We need the top of a robot's pedestal, which carries the slewing ring above and the turning gearbox below. Datum: the turning axis, angles from +x.

- Below: a drum, Ø570 outside, 8 mm wall.
- Above: the ring's fixed race, Ø400 to Ø480, with 16 M12 screws on Ø440 from 226.25°, and two Ø8 pins standing 10 mm out of it on Ø440 at 305° and 125°.
- Gearbox carrier from below: a Ø190 disc with a Ø100 spigot, 12 mm high, centred at (-125.09, -86.36). It is swung to set the gears. Four M10 screws come up on Ø165 about (-124.51, -87.18), from 45°.
- A Ø80 rubber cable clamp on the axis.
- A grease nozzle, M10 x 1, 123 mm out at 158°.
- Loads: 5.4 kN down, 4 kN m of tilt, 14 kN sideways from the gearbox.
- 120 a year.

A slewing ring needs a flat seat, and welding a disc to a drum spoils one. So the deck is laser cut from 20 mm S235 to Ø570, welded on, and only then ground on top, which leaves 19.5 mm. The M12 ring screws reach 16 mm into it, one and a third diameters.

Underneath, a Ø194 spot face, 1 mm deep, gives the gearbox carrier a true seat with 2 mm to spare round its rim. The Ø100 bore through it takes the spigot and with it the 14 kN side load, so the M10 screws needn't carry it.

The ring's first pin enters a reamed Ø8 hole. The second enters a slot of 10 x 8.03 mm that points at the first, so a small error in the pins' spacing doesn't jam the ring, and its angle is still fixed.

The Ø80 centre hole and the M10 x 1 thread serve leads and grease. The upper rim is broken by 0.5 mm.

The part in CadQuery (millimetres):

```python
"""Deck."""

import math
import cadquery as cq

LEAD_IN = 0.8  # chamfer of bores, spigots and shaft ends
EDGE_BREAK = 0.5  # chamfer of the cut edges that a hand meets
SEAT_STOCK = 0.5  # ground off a plate to make a flat seat


def polar(radius, angle):
    return radius * math.cos(math.radians(angle)), radius * math.sin(math.radians(angle))


DRUM_D = 570
DRUM_R = DRUM_D / 2
DECK_T = 20 - SEAT_STOCK
CABLE_BORE = 80  # through deck and wheel
GREASE_ANGLE = 158
GREASE_THREAD = 10
GEARBOX_THREAD = 10
RING_THREAD = 12
RING_INNER_PCD = 440
RING_INNER_COUNT = 16
MODULE = 4
WHEEL_TEETH = 57
PINION_TEETH = 19
WHEEL_TIP = MODULE * (WHEEL_TEETH + 2)
GEAR_CENTRES = MODULE * (WHEEL_TEETH + PINION_TEETH) / 2
PINION_ANGLE = 215
PINION_AT = polar(GEAR_CENTRES, PINION_ANGLE)
GEARBOX_PCD = 165
DOWEL_D, DOWEL_L = 8, 20  # ISO 2338
DOWEL_CORE = DOWEL_D - 0.25  # the drill that goes before the reamer
DOWEL_DEPTH = DOWEL_L / 2 + 1
DOWEL_ANGLE = PINION_ANGLE + 90
DOWEL_SLOT_ROOM, DOWEL_SLOT_PLAY = 2, 0.03  # over the dowel, along the slot and across it
NOZZLE_D = 8
NOZZLE_AT = polar(WHEEL_TIP / 2 + 1 + NOZZLE_D / 2, GREASE_ANGLE)
RING_INNER_START = PINION_ANGLE + 180 / RING_INNER_COUNT
ECCENTRIC_THROW = 1
ECCENTRIC_D = 190
ECCENTRIC_SPIGOT = 100
ECCENTRIC_ANGLE = PINION_ANGLE + 90  # its throw lies across the line of centres
THROW_X, THROW_Y = polar(ECCENTRIC_THROW, ECCENTRIC_ANGLE)
ECCENTRIC_AT = (PINION_AT[0] - THROW_X, PINION_AT[1] - THROW_Y)
SPOT_FACE_D, SPOT_FACE_H = ECCENTRIC_D + 4, 1


def make_deck():
    deck = (
        cq.Workplane("XY")
        .circle(DRUM_R)
        .extrude(DECK_T)
        .faces(">Z")
        .chamfer(EDGE_BREAK)
        .faces(">Z")
        .workplane(origin=(0, 0, DECK_T))
        .hole(CABLE_BORE)
    )

    # spigot bore of the eccentric, spot-faced from below
    deck = (
        deck.faces("<Z")
        .workplane(origin=(*ECCENTRIC_AT, 0))
        .cboreHole(ECCENTRIC_SPIGOT, SPOT_FACE_D, SPOT_FACE_H)
    )
    deck = (
        deck.edges("%CIRCLE")
        .filter(lambda e: abs(e.radius() - ECCENTRIC_SPIGOT / 2) < 0.01 and abs(e.Center().z - SPOT_FACE_H) < 0.01)
        .chamfer(LEAD_IN)
    )

    # threads are plain, at the major diameter
    deck = (
        deck.faces(">Z")
        .workplane(origin=(*PINION_AT, DECK_T))
        .polarArray(GEARBOX_PCD / 2, 45, 360, 4)
        .hole(GEARBOX_THREAD)
    )
    deck = (
        deck.faces(">Z")
        .workplane(origin=(0, 0, DECK_T))
        .polarArray(RING_INNER_PCD / 2, RING_INNER_START, 360, RING_INNER_COUNT)
        .hole(RING_THREAD)
    )
    deck = deck.faces(">Z").workplane(origin=(*NOZZLE_AT, DECK_T)).hole(GREASE_THREAD)

    # one round dowel hole, and a slot for the second dowel of the pair
    first = (*polar(RING_INNER_PCD / 2, DOWEL_ANGLE), DECK_T)
    second = (*polar(RING_INNER_PCD / 2, DOWEL_ANGLE + 180), DECK_T)
    deck = deck.faces(">Z").workplane(origin=first).hole(DOWEL_CORE, DOWEL_DEPTH + 0.5)
    deck = deck.faces(">Z").workplane(origin=first).hole(DOWEL_D, DOWEL_DEPTH)
    return (
        deck.faces(">Z")
        .workplane(origin=second)
        .slot2D(DOWEL_D + DOWEL_SLOT_ROOM, DOWEL_D + DOWEL_SLOT_PLAY, DOWEL_ANGLE)
        .cutBlind(-DOWEL_DEPTH)
    )


result = make_deck()
```
